Design the housing that holds a projector's halogen lamp by its rim and leads cooling air along the reflector. Users change the lamp, and the new one must sit where the old one did.

Distances run back from the front of the lamp's rim.

- Lamp: MR16, 12 V 50 W; rim 49.4 to 50.7 mm across and 2 mm thick; reflector 47 mm behind it; 38 mm long, with a 17 mm socket 12 mm long on its pins.
- Front, at 0.4 mm: a flat ring spring with three fingers, then a filter cell, both 86 mm outside and 72 mm inside, held by M3 screws on a 79 mm circle at 30°, 150°, 270°.
- Rear, at 95 mm: a fan plate with the same screw pattern.
- Two 2.8 mm leads leave sideways.
- The unit passes a 150 mm hole.
- Yearly need: 60.

Only the rim of such a lamp is a defined surface, so that is what the housing grips. A 51 mm seat takes the largest rim. It would leave the smallest 0.8 mm of play to each side, but the 47 mm reflector meets the web's 47.5 mm hole after 0.25 mm. The seat is 1.6 mm deep, so the 2 mm rim stands 0.4 mm proud and the spring's fingers bend by that much when the ring is screwed down.

The seat is cut in a web whose 47.5 mm hole passes the reflector. Round it, twelve 9 mm holes let 12 × 63.6 = 763 mm² of air through, right along the glass.

Behind the web the bore is 72 mm, wide enough for air to pass the reflector and socket. The wall is 7 mm because M3 threads enter both of its ends. The air holes sit at angles between those screws.

The leads leave by a 10 mm hole 70 mm back, behind the socket. Sharp edges would chafe the leads when the lamp is changed, so both are countersunk. The wall is curved, so the break varies round the hole; it is 0.5 mm where it is least. The housing is turned from thick 6061 tube, which carries heat well, and anodised black.

The part in build123d (millimetres):

```python
"""Lamp house. Its z points forward along the beam, and the front of the lamp's rim lies at z = -270."""

from math import cos, radians, sin
from build123d import *

PZ = (0, 0, 1)
NZ = (0, 0, -1)
HANGS = (Align.CENTER, Align.CENTER, Align.MAX)
PITCH = {2: 0.4, 2.5: 0.45, 3: 0.5, 4: 0.7, 5: 0.8, 6: 1, 8: 1.25}  # ISO 261 coarse threads
LEAD_IN = 0.5


def sind(angle):
    return sin(radians(angle))


def cosd(angle):
    return cos(radians(angle))


def polar(radius, angle):
    return radius * cosd(angle), radius * sind(angle)


def facing(way, x, y, z):
    """A place on a face whose outward normal is way."""
    return Location(Plane((x, y, z), z_dir=way))


def circle_of(radius, angles, z, way=PZ):
    return [facing(way, *polar(radius, a), z) for a in angles]


def radial(radius, angle, z):
    return facing((*polar(1, angle), 0), *polar(radius, angle), z)


BOARD = 15
LEFT_X = -196
BAY_W = 170  # width of the lamp compartment
BAY_RIGHT = LEFT_X - BOARD
BAY_LEFT = BAY_RIGHT - BAY_W
FAN_T = 25
DOOR_Z, LAMP_CAP_T = BAY_LEFT - BOARD, 6
LAMP_REAR = DOOR_Z + FAN_T + LAMP_CAP_T
LAMP_Z = -270
LAMP_RIM = 2
LAMP_HOUSE_D, LAMP_BORE, LAMP_WEB_T, LAMP_PCD, LAMP_SCREW_ANGLES = 86, 72, 4, 79, (30, 150, 270)
LAMP_SPRING_SET = 0.4
LAMP_FRONT = LAMP_Z - LAMP_SPRING_SET
AIR_ANGLES = range(15, 360, 30)
WEB_AIR = (9, 31)
LAMP_LEAD_D = 10
LAMP_LEAD_Z = -340
C = LEAD_IN
RIM_BORE = 51  # for an MR16 rim, 49.4 to 50.7 by IEC 60357
LAMP_SEAT = LAMP_Z - LAMP_RIM
LAMP_HOUSE_SECTION = [(LAMP_BORE, LAMP_REAR, C), (LAMP_HOUSE_D, LAMP_REAR, C), (LAMP_HOUSE_D, LAMP_FRONT, C), (RIM_BORE, LAMP_FRONT, 0.3), (RIM_BORE, LAMP_SEAT), (47.5, LAMP_SEAT),
                      (47.5, LAMP_SEAT - LAMP_WEB_T), (LAMP_BORE, LAMP_SEAT - LAMP_WEB_T)]


def drilled(d, depth):
    Cylinder(d / 2, depth, align=HANGS, mode=Mode.SUBTRACT)


def tapped(d, depth, pitch=None):
    """A blind thread, with the core hole running on under it."""
    pitch = pitch or PITCH[d]
    drilled(d, depth)
    drilled(d - pitch, depth + 2.5 * pitch)


def section_points(section):
    """(radius, z) round a turned section, with its chamfers."""
    plain, points = [Vector(p[0] / 2, p[1]) for p in section], []
    for i, p in enumerate(section):
        if len(p) == 2:
            points.append(plain[i])
        else:
            points += [plain[i] + (plain[k % len(plain)] - plain[i]).normalized() * p[2] for k in (i - 1, i + 1)]
    return [(p.X, p.Y) for p in points]


def outline(points, plane=Plane.XY):
    with BuildSketch(plane) as sketch:
        with BuildLine():
            Polyline(*points, close=True)
        make_face()
    return sketch.sketch


def turned(section):
    revolve(outline(section_points(section), Plane.XZ), Axis.Z)


with BuildPart() as house:
    turned(LAMP_HOUSE_SECTION)
    with Locations(circle_of(WEB_AIR[1], AIR_ANGLES, LAMP_FRONT)):
        drilled(WEB_AIR[0], LAMP_RIM + LAMP_WEB_T)
    with Locations(circle_of(LAMP_PCD / 2, LAMP_SCREW_ANGLES, LAMP_FRONT) + circle_of(LAMP_PCD / 2, LAMP_SCREW_ANGLES, LAMP_REAR, NZ)):
        tapped(3, 7.5)
    with Locations(radial(LAMP_HOUSE_D / 2, 180, LAMP_LEAD_Z)):
        drilled(LAMP_LEAD_D, 10)
    # Both edges of the lead hole are broken; on these curved faces the break is LEAD_IN where it is least
    broken_r = LAMP_LEAD_D / 2 + LEAD_IN
    outer_x = ((LAMP_HOUSE_D / 2) ** 2 - broken_r ** 2) ** 0.5
    with Locations([radial(outer_x + 1, 180, LAMP_LEAD_Z), radial(1 - LAMP_BORE / 2, 0, LAMP_LEAD_Z)]):  # from outside, and from the bore
        Cone(broken_r - 1, broken_r + 1, 2, align=HANGS, mode=Mode.SUBTRACT)

result = house.part
```
